A belt drive lies in a shallow pocket in the left side of a robot's forearm. This part closes the pocket.

- Pocket rim: flat, 8 mm wide. Its outer edge is a band laid round these circles (x forward, z up, radius, in mm from the wrist's axis): (0, 0, 60), (−330, −180, 300), (−436, 100, 20), (−469, 66, 16), (−469, 0, 16), (−425, 2, 18), and hollow round (−310, −212, 220).
- Fourteen M4 threads, evenly spaced along a line 4 mm inside that edge; the first is half a pitch from where the hollow underside runs into the wrist's arc.
- Pulleys, 42 mm across, at (0, 0) and (−267, 66.5) stand 6.5 mm above the rim, with the belt between them.
- IP54, with liquid gasket; hands and trays brush past.
- Removed to set the belt. 300 a year.

The pulleys stand above the rim, so a flat sheet would foul them. I rout the cover from 10 mm 6061-T6 plate: it needs no tool, and a dished shape 545 mm long comes out flat enough to seal. The outside is painted.

The room inside is 7 mm deep. That clears the pulleys by 0.5 mm and leaves a 3 mm wall. The gap is small, so a pulley must be pushed fully home before the cover goes on.

The rim is 10.5 mm wide. The M4 heads sit in counterbores 9 mm across and 6 mm deep, and 2 mm of metal remains between these and the room. On the outer side they run out through the 4 mm rounded edge and 2 mm of the side below it, which I accept to keep the screws on the forearm's narrow rim. Between the screws, the rounding leaves little for a tray or sleeve to catch on. At the screws, the depth of the counterbores keeps the heads out of the way: at 4.5 mm they would stand about 0.7 mm out of the rounding, and at 6 mm they lie 0.1 mm within it, with 4 mm of metal under them. Where the counterbores run out, the cutter leaves thin, sharp edges, and hands brush past. The router therefore breaks these edges by 0.4 mm before the cover is painted; the program leaves this break undrawn.

CAD program (build123d, mm):

```python
"""Left belt cover. The origin lies on the wrist's axis, in the plane of the pocket's rim; x points forward, y down and z out of the pocket."""

import math
from collections import namedtuple
from build123d import *

G18 = (9.73, 0.907)
G14 = (13.16, 1.337)
TAP_DRILL = {3: 2.5, 4: 3.3, 5: 4.2, 6: 5, 8: 6.8, 10: 8.5, 16: 14, G18[0]: 8.8, G14[0]: 11.8}
CLEAR = {3: 3.4, 4: 4.5, 5: 5.5, 6: 6.6, 8: 9, 10: 11, 16: 18}
COUNTERBORE = {3: 6.5, 4: 8, 5: 10, 6: 11, 8: 15}
POINT = math.tan(math.radians(20))  # a 140 degree drill's point, for each mm of radius
Z = Vector(0, 0, 1)
ADD, CUT = Mode.ADD, Mode.SUBTRACT


def polar(r, angle, centre=(0, 0)):
    return centre[0] + r * math.cos(math.radians(angle)), centre[1] + r * math.sin(math.radians(angle))


def xy(points, z):
    return [Vector(u, v, z) for u, v in points]


def closed(arcs):
    """A face from (start, middle, end) arcs with straight lines between them; a sharp corner has no middle."""
    edges = []
    for (a, middle, b), following in zip(arcs, arcs[1:] + arcs[:1]):
        if middle is not None:
            edges.append(Edge.make_three_point_arc(a, middle, b))
        if (following[0] - b).length > 1e-6:
            edges.append(Edge.make_line(b, following[0]))
    face = Face(Wire(edges))
    return face if face.normal_at().Z > 0 else -face


def outline(corners):
    """A face through corners (u, v) or (u, v, radius)."""
    points, arcs = [Vector(*c[:2]) for c in corners], []
    for k, (p, c) in enumerate(zip(points, corners)):
        if len(c) < 3 or not c[2]:
            arcs.append((p, None, p))
            continue
        a, b = (points[k - 1] - p).normalized(), (points[(k + 1) % len(points)] - p).normalized()
        half = math.acos(a.dot(b)) / 2
        leg = c[2] / math.tan(half)
        arcs.append((p + a * leg, p + (a + b).normalized() * (c[2] / math.sin(half) - c[2]), p + b * leg))
    return closed(arcs)


def banded(circles, grow=0):
    """The face that a band laid anticlockwise round circles (u, v, radius) shuts in; it runs hollow past a negative radius."""
    normals, arcs = [], []
    for a, b in zip(circles, circles[1:] + circles[:1]):
        normals.append(math.degrees(math.atan2(b[1] - a[1], b[0] - a[0]) - math.acos((a[2] - b[2]) / math.dist(a[:2], b[:2]))))
    for k, (u, v, r) in enumerate(circles):
        sweep = (normals[k] - normals[k - 1]) % 360 - 360 * (r < 0)
        arcs.append(tuple(Vector(*polar(r + grow, normals[k - 1] + sweep * f, (u, v))) for f in (0, 0.5, 1)))
    return closed(arcs)


def prism(face, plane, start, end, draft=0, edge=0):
    """The face drawn out from start to end along the plane's normal, with draft and a rounded edge at its end."""
    way = Z * (end - start)
    base = Pos(0, 0, start) * (face if end > start else -face)
    solid = Solid.extrude_taper(base, way, draft) if draft else Solid.extrude(base, way)
    if edge:
        solid = solid.fillet(edge, solid.faces().sort_by(Axis.Z)[-1 if end > start else 0].edges())
    return solid.transform_shape(plane.reverse_transform)


def upright(face, z0, z1, mode=ADD, **form):
    add(prism(face, Plane.XY, z0, z1, **form), mode=mode)


def mouth(point, way):
    return Plane(origin=point, z_dir=way).location


Holes = namedtuple("Holes", "points way d depth kind drilled sink pitch", defaults=("plain", 0, None, 0))


def clearance(points, way, m, thickness, sunk=0):
    return Holes(points, way, CLEAR[m], thickness, "through", thickness, (COUNTERBORE[m], sunk) if sunk else None)


def drill(*groups):
    for h in groups:
        r = (TAP_DRILL[h.d] if h.kind == "tap" else h.d - 0.2 * (h.kind == "ream")) / 2
        section = [(0, 0), (h.d / 2, 0)]
        if h.sink:  # a counterbore, or a countersink if it has no depth
            section = [(0, 0), (h.sink[0] / 2, 0)] + ([(h.sink[0] / 2, -h.sink[1]), (h.d / 2, -h.sink[1])] if h.sink[1] else [(h.d / 2, (h.d - h.sink[0]) / 2)])
        section.append((h.d / 2, -h.depth))
        if h.drilled > h.depth:
            section += [(r, -h.depth), (r, -h.drilled)]
        section.append((0, -max(h.depth, h.drilled) - r * POINT * ("through" not in h.kind)))
        tool = Solid.revolve(Plane.XZ * outline(section), 360, Axis.Z)
        add([mouth(p, h.way) * tool for p in h.points], mode=CUT)


FORE_OUTLINE = [(0, 0, 60), (-330, -180, 300), (-436, 100, 20), (-469, 66, 16), (-469, 0, 16), (-425, 2, 18), (-310, -212, -220)]
FORE_RIM = 8
COVER_T = 10
COVER_WALL = 3
FORE_EDGE = banded(FORE_OUTLINE, -FORE_RIM / 2).outer_wire()
FORE_COVER_SCREWS = [(p.X, p.Y) for p in FORE_EDGE.positions([(k + 0.5) / 14 for k in range(14)])]
COVER_RIM, COVER_ROUND = FORE_RIM + 2.5, 4


def cover_holes(hand):
    # so deep that the heads lie within the rounding; the router breaks the counterbores' edges by 0.4, which isn't drawn
    return clearance(xy([(x, hand * z) for x, z in FORE_COVER_SCREWS], COVER_T), Z, 4, COVER_T)._replace(sink=(9, 6))


def belt_cover(room):
    with BuildPart() as cover:
        upright(banded(FORE_OUTLINE), 0, COVER_T, edge=COVER_ROUND)
        upright(room, 0, COVER_T - COVER_WALL, CUT)
        drill(cover_holes(1))
    return cover.part


with BuildPart() as cover:
    add(belt_cover(banded(FORE_OUTLINE, -COVER_RIM)))
    mirror(about=Plane.XZ, mode=Mode.REPLACE)

result = cover.part
```
